A 6 mm acetal shaft leaves a gearmotor through its plastic cover and needs an upper bearing there. Lower face: z = 0.

1. The cover, in glass-filled nylon, offers a blind seat 8.6 mm across and 2.4 mm deep, entered from below. Its ceiling has a 6.8 mm hole for the shaft.
2. Fitted, the bearing must leave 0.12 mm of play on the shaft's diameter.
3. A 7 mm collar on the shaft turns 0.2 mm under z = 0 and may rise against it.
4. Load: 13 N sideways at stall; up to 259 rpm in running, greased.
5. It must stay put and centred without glue.
6. Damp air, 0 to 40 °C; 50,000 a year.

The load is light: 13 N on 6 x 2.4 mm is 0.9 MPa. A plain moulded ring in unfilled nylon is enough, and it has no glass fibres to wear the acetal shaft.

A full ring as tight would bear on the seat all round and take more force to press in. Instead the body is 8.35 mm, clear of the seat, and twelve ribs 0.6 mm wide stand out to 8.7 mm. They are 0.1 mm tight and centre the piece. A 0.3 mm chamfer at the top leads them in.

The ribs push the ring inward as it goes home. I allow 0.08 mm for that and mould the bore at 6.2 mm, so that it should close to 6.12 mm; first fits have to confirm it. The height fills the 2.4 mm seat, and the shaft's collar below keeps the ring from dropping out.

The model, in build123d:

```python
"""Bushing. Upper bearing of the output shaft, centred by crush ribs and shut in between the shaft's collar and the ceiling of the cover's seat"""

from build123d import *

LEAD_IN = 0.3
JOURNAL_PLAY = 0.12
SHAFT_D = 6
BUSH_D = 8.6
BUSH_H = 2.4
BUSH_PLAY, BUSH_PRESS, CRUSH_RIBS, CRUSH_W = 0.25, 0.1, 12, 0.6  # its body clears the seat, its ribs are tight in it
BUSH_CLOSURE = 0.8 * BUSH_PRESS  # the bore is moulded larger by as much as it closes when the bushing is pressed in
UP = (Align.CENTER, Align.CENTER, Align.MIN)

with BuildPart() as bushing:
    Cylinder((BUSH_D + BUSH_PRESS) / 2, BUSH_H, align=UP)
    chamfer(bushing.edges().sort_by(Axis.Z)[-1], LEAD_IN)
    with BuildSketch():
        Circle((BUSH_D - BUSH_PLAY) / 2)
        with PolarLocations(BUSH_D / 2, CRUSH_RIBS):
            Rectangle(CRUSH_W, CRUSH_W)
    extrude(amount=BUSH_H, mode=Mode.INTERSECT)
    Cylinder((SHAFT_D + JOURNAL_PLAY + BUSH_CLOSURE) / 2, BUSH_H, align=UP, mode=Mode.SUBTRACT)

result = bushing.part
```
